- Closes the front of a stepper motor, bolts it to the machine and centres the front bearing on the stator.
- Datum: mounting face, z = 0, on the motor's axis; the motor lies toward −z.
- Machine: 42.3 mm square at most; M3 threads on a 31 mm square, entered by up to 4.5 mm; pilot 22 +0/−0.033 mm, 2 mm high.
- Stator: front face at z = −8, bore 26 H6, outside corners on a 50 mm circle. The air gap is only 0.05 mm a side.
- Bearing: 16 mm outside, z = −7.25 to −2.25; its 8.5 mm inner ring and the 5 mm shaft turn.
- Insulated winding ends: z = −8 to −3.5, from 13.9 mm radius out to an octagon 38.5 mm across flats.
- Four M3 tie screws come from behind on the same 31 mm square; tips at z = −5.2.
- Loads: 51 N across the bearing from the belt, up to 70 N more from magnetic side pull, 15 N forward.
- Case up to 100 °C; 500,000 a year.

The bearing must sit true to the stator bore within a small part of 0.05 mm, and half a million a year rules out milling from bar. So the cap is die-cast in A380, and only the working faces are turned.

A 26.008 mm spigot, 1.5 mm high, centres it in the bore. The 16.006 mm bearing pocket is cut in the same chucking. Four corner lips reach 2 mm over the stack, 0.1 mm clear of it, and guide the spigot in.

The pocket's floor stops at 12 mm diameter, with a relief 0.8 mm deep, so only the outer ring touches. The cored room is 5.5 mm deep for 4.5 mm of winding and has 2° of draft. A cast recess, 32 mm across and 0.5 mm deep, surrounds the pilot.

The M3 threads run right through. The tie screws hold in the rear 2.8 mm and leave 5.2 mm for the machine. Only about 0.9 mm of metal parts each thread from the winding room.

The part in build123d (millimetres):

```python
"""Front cap."""

import math
from build123d import *

HOLE_SQUARE = 31
THREAD_D = 3
THREAD_SINK_D = 3.5
PILOT_D, PILOT_H = 21.98, 2  # 22 +0/-0.033
SHEET, STATOR_SHEETS = 0.5, 46
STACK = STATOR_SHEETS * SHEET
STACK_CORNER_D = 50
BORE_D = 26
POLES = 8
POLE_ANGLE = 360 / POLES
CAP_W, CAP_CORNER_D, CAP_EDGE_R = 42.3, 54, 1  # at the parting line
CAP_CHAMFER = 0.3
FRONT_T = 8
LIP_H, LIP_GAP, LIP_SLOPE = 2, 27.4, 20
LIP_BORE_D = STACK_CORNER_D + 0.2  # the lips pass over the stack's corners and lead the spigot in
RECESS_D, RECESS_DEPTH = 32, 0.5
SHAFT_HOLE_D = 8.5
DRAFT_OUT, DRAFT_IN, CAST_R, STOCK = 1, 2, 0.8, 0.3
LEAD_IN, UNDERCUT = 0.3, 0.2
CAVITY_FLAT = 19.55
FRONT_FLOOR = 2.5
SPIGOT_D, SPIGOT_H = BORE_D + 0.008, 1.5
POCKET_D, RELIEF_D, RELIEF_DEPTH = 16.006, 12, 0.8  # middle of 16 H6, fine-bored seats for 625 bearings
CORE_SHEETS = 17
CORE_L = CORE_SHEETS * SHEET
MAGNET_T = 1.5
ROTOR_L = 2 * CORE_L + MAGNET_T
SPACER_L = 3
BEARING_W = 5
SOCKET_ANGLE = 270
STACK_MIDDLE = -FRONT_T - STACK / 2
ROTOR_REAR = STACK_MIDDLE - ROTOR_L / 2
ROTOR_FRONT = ROTOR_REAR + ROTOR_L
FRONT_BEARING = ROTOR_FRONT + SPACER_L
POCKET_FLOOR = FRONT_BEARING + BEARING_W
SCREW_PLACES = [(x * HOLE_SQUARE / 2, y * HOLE_SQUARE / 2) for x, y in ((1, 1), (-1, 1), (-1, -1), (1, -1))]


def tan(angle):
    return math.tan(math.radians(angle))


def polar(r, angle):
    return r * math.cos(math.radians(angle)), r * math.sin(math.radians(angle))


def rounded(corners, closed):
    """Lines and tangent arcs through corners, each a point and a radius."""
    spans = []
    for k, (point, radius) in enumerate(corners):
        if not radius:
            spans.append((point, None, point))
            continue
        back, on = (corners[k - 1][0] - point).normalized(), (corners[(k + 1) % len(corners)][0] - point).normalized()
        half = math.radians(back.get_angle(on)) / 2
        reach = radius / math.tan(half)
        spans.append((point + back * reach, point + (back + on).normalized() * (radius / math.sin(half) - radius), point + on * reach))
    edges = []
    for k, (start, middle, end) in enumerate(spans):
        if middle is not None:
            edges.append(Edge.make_three_point_arc(start, middle, end))
        if closed or k < len(spans) - 1:
            edges.append(Edge.make_line(end, spans[(k + 1) % len(spans)][0]))
    return Wire(edges)


def outline(corners):
    """A face that looks up, within corners (x, y) or (x, y, radius)."""
    area = sum(a[0] * b[1] - b[0] * a[1] for a, b in zip(corners, corners[1:] + corners[:1]))
    return Face(rounded([(Vector(x, y), sum(radius)) for x, y, *radius in corners[::1 if area > 0 else -1]], closed=True))


def section(corners):
    """Half of a turned form, within corners (r, z) or (r, z, radius)."""
    return Plane.XZ * outline(corners)


def octagon(flat, radius=0):
    """Corners of an octagon with a flat square to each of x and y, counter-clockwise from −y."""
    return [(*polar(flat / polar(1, POLE_ANGLE / 2)[0], SOCKET_ANGLE + (k + 0.5) * POLE_ANGLE), radius) for k in range(POLES)]


def cap_outline():
    with BuildSketch() as sketch:
        Rectangle(CAP_W, CAP_W)
        Circle(CAP_CORNER_D / 2, mode=Mode.INTERSECT)
        fillet(sketch.vertices(), CAP_EDGE_R)
    return sketch.sketch


def drafted_room(corners, mouth, floor):
    """A cored room from its mouth to its floor, with draft and a rounded foot."""
    with BuildPart() as room:
        extrude(Pos(0, 0, mouth) * outline(corners), abs(floor - mouth), dir=(0, 0, math.copysign(1, floor - mouth)), taper=DRAFT_IN)
        fillet(room.faces().sort_by(Axis.Z)[-1 if floor > mouth else 0].edges(), CAST_R)
    return room.part


def hub_section(d, top, floor):
    """A bearing hub that stands on the cavity's floor."""
    foot, under = d / 2 + abs(floor - top) * tan(DRAFT_IN), floor + math.copysign(0.5, floor - top)
    return section([(0, top), (d / 2, top), (foot, floor, CAST_R), (foot + 1, floor), (foot + 1, under), (0, under)])


FRONT_PARTING = -FRONT_T - LIP_H - STOCK


def front_skin():
    """The front casting's outside, with stock on the face and round the pilot."""
    pilot, recess = PILOT_D / 2 + STOCK, RECESS_D / 2
    with BuildPart() as skin:
        extrude(Pos(0, 0, FRONT_PARTING) * cap_outline(), STOCK - FRONT_PARTING, taper=DRAFT_OUT)
        chamfer(skin.faces().sort_by(Axis.Z)[-1].edges(), CAP_CHAMFER + STOCK)
        revolve(section([(0, -RECESS_DEPTH), (recess - 0.1, -RECESS_DEPTH, 0.3), (recess + 0.1, 0.5), (0, 0.5)]), Axis.Z, mode=Mode.SUBTRACT)
        revolve(section([(0, PILOT_H), (pilot, PILOT_H), (pilot + 0.15, -RECESS_DEPTH, RECESS_DEPTH), (pilot + 1, -RECESS_DEPTH), (pilot + 1, -1), (0, -1)]), Axis.Z)
    return skin.part


def front_casting():
    seat, top, lips = -FRONT_T - STOCK, -FRONT_T - SPIGOT_H - STOCK, LIP_BORE_D / 2 - STOCK
    pocket, hole = POCKET_D / 2 - STOCK, SHAFT_HOLE_D / 2 - STOCK
    with BuildPart() as casting:
        add(front_skin())
        # Four corner lips, with sloping ends
        revolve(section([(0, seat), (lips - 0.2, seat), (lips, FRONT_PARTING), (0, FRONT_PARTING)]), Axis.Z, mode=Mode.SUBTRACT)
        for plane in (Plane.XZ, Plane.YZ):
            wide = LIP_GAP / 2 + LIP_H * tan(LIP_SLOPE)
            extrude(plane * outline([(-LIP_GAP / 2, seat), (-wide, FRONT_PARTING), (wide, FRONT_PARTING), (LIP_GAP / 2, seat)]), CAP_W, both=True, mode=Mode.SUBTRACT)
        # Room for the end turns, round the bearing hub
        add(drafted_room(octagon(CAVITY_FLAT, 1.2), seat, -FRONT_FLOOR), mode=Mode.SUBTRACT)
        revolve(hub_section(SPIGOT_D + 2 * STOCK, top, -FRONT_FLOOR), Axis.Z)
        revolve(section([(0, top), (pocket, top), (pocket - 0.35, POCKET_FLOOR - STOCK, CAST_R), (hole, POCKET_FLOOR - STOCK, CAST_R), (hole - 0.3, PILOT_H), (0, PILOT_H)]), Axis.Z, mode=Mode.SUBTRACT)
    return casting.part


def lip_profile():
    """Lips' bore and stack seat, from the mouth inward, with an undercut for the stack's sharp edge."""
    r, tip, seat = LIP_BORE_D / 2, -FRONT_T - LIP_H, -FRONT_T
    return [(r + LEAD_IN, tip), (r, tip + LEAD_IN), (r, seat - 4 * UNDERCUT), (r + UNDERCUT, seat - 2 * UNDERCUT), (r + UNDERCUT, seat)]


def spigot_profile(seat, way):
    """A spigot that stands that way from the stack seat: from its face to its root, and out over the hub's shoulder."""
    r, top, root = SPIGOT_D / 2, seat + way * SPIGOT_H, seat - way * UNDERCUT
    return [(r - LEAD_IN, top), (r, top - way * LEAD_IN), (r, root), (r + 1, root), (r + 2, seat)]


def front_bore_profile():
    """Bearing pocket, relief for the inner ring and shaft hole, from the mouth inward."""
    r, top, relief = POCKET_D / 2, -FRONT_T - SPIGOT_H, POCKET_FLOOR + RELIEF_DEPTH
    return [(r + LEAD_IN, top), (r, top + LEAD_IN), (r, POCKET_FLOOR), (RELIEF_D / 2, POCKET_FLOOR), (RELIEF_D / 2, relief), (SHAFT_HOLE_D / 2, relief), (SHAFT_HOLE_D / 2, PILOT_H)]


def pilot_profile():
    return [(PILOT_D / 2 - LEAD_IN, PILOT_H), (PILOT_D / 2, PILOT_H - LEAD_IN), (PILOT_D / 2, 0)]


out = CAP_CORNER_D / 2 + 1
with BuildPart() as cap:
    add(front_casting())
    revolve(section([(0, FRONT_PARTING), (out, FRONT_PARTING), (out, -FRONT_T - LIP_H), *lip_profile(), *spigot_profile(-FRONT_T, -1)[::-1], *front_bore_profile(), (0, PILOT_H)]), Axis.Z, mode=Mode.SUBTRACT)
    revolve(section([*pilot_profile(), (out, 0), (out, PILOT_H)]), Axis.Z, mode=Mode.SUBTRACT)
    with Locations(*SCREW_PLACES):
        CounterSinkHole(THREAD_D / 2, THREAD_SINK_D / 2, FRONT_T, counter_sink_angle=90)

result = cap.part
```
